- Carries both rear wheels of a workshop heater for bearings; 400 a year.
- The axle stands still and the wheels turn on it, at walking pace.
- Datum: the heater's middle, x along the axle.
- Supports: four upright cheeks, each 4 mm thick with a 12.2 mm hole. On each side their outer faces are at x = ±104 and ±180 mm. The part is pushed through all four from one side, then welded to the two inner ones.
- Wheels: nylon, 80 mm diameter, bore 12.2 mm, hub 40 mm long, centred at x = ±203. Each hub runs between two washers 2.5 mm thick, with 0.5 mm of play at each end.
- Wheels must come off for replacement with hand tools.
- Load: 800 N upwards at each wheel's middle, with a 150 kg bearing on the heater.
- Steel swarf and grease on the floor.

Each wheel's middle is 203 - 180 = 23 mm outside its nearest support. The bending there is 800 × 0.023 = 18.4 N m. A 12 mm bar has a section modulus of 170 mm³, so it sees about 108 N/mm². S355 leaves a factor of about three for thresholds and drain edges.

Bright bar to h9 is already smooth and round enough for a nylon hub, so only the ends are turned. Between them the bar stays plain, because a shoulder would not pass through the four cheeks.

A circlip holds each wheel and comes off with pliers. Its groove starts at 203 + 20 + 0.5 + 2.5 = 226 mm, is 1.1 mm wide for a 1 mm ring, and 11.5 mm in diameter. It lies outside the wheel, where the bar carries no bending.

The bar is 460 mm long, which leaves 2.9 mm beyond each groove to back the ring. A 1 mm chamfer at each end leads it through the cheeks and into the hubs.

CAD program (FreeCAD, mm):

```python
"""Rear axle. Bright bar, with a circlip's groove at each end. Origin: in its middle, with z along the axle, where the brief has x."""

import FreeCAD as App
import Part
from FreeCAD import Vector

SIDES = (-1, 1)
WASHER = {4: (9, 4.3, 0.8), 5: (10, 5.3, 1), 8: (16, 8.4, 1.6), 10: (20, 10.5, 2), 12: (24, 13, 2.5)}  # outside, bore, thickness
WHEEL_HUB = 40
CASTOR_X = 140
REAR_AXLE_D = 12
HUB_PLAY = 0.5
BRACKET_W = 80
GROOVE_D = 11.5
GROOVE_W = 1.1
AXLE_END = 4
REAR_WHEEL_X = CASTOR_X + BRACKET_W / 2 + WASHER[12][2] + HUB_PLAY + WHEEL_HUB / 2
GROOVE_X = REAR_WHEEL_X + WHEEL_HUB / 2 + HUB_PLAY + WASHER[12][2]
REAR_AXLE_L = 2 * (GROOVE_X + AXLE_END)
PIN_CHAMFER = 1


def ring(outside, bore, height, point, normal):
    """A ring that stands on a point, with its axis along the normal."""
    body = Part.makeCylinder(outside / 2, height, point, normal)
    return body.cut(Part.makeCylinder(bore / 2, height, point, normal))


axle = Part.makeCylinder(REAR_AXLE_D / 2, REAR_AXLE_L, Vector(0, 0, -REAR_AXLE_L / 2))
axle = axle.makeChamfer(PIN_CHAMFER, [e for e in axle.Edges if isinstance(e.Curve, Part.Circle)])
for s in SIDES:
    axle = axle.cut(ring(2 * REAR_AXLE_D, GROOVE_D, GROOVE_W, Vector(0, 0, s * GROOVE_X), Vector(0, 0, s)))

result = axle
Part.show(result)
```
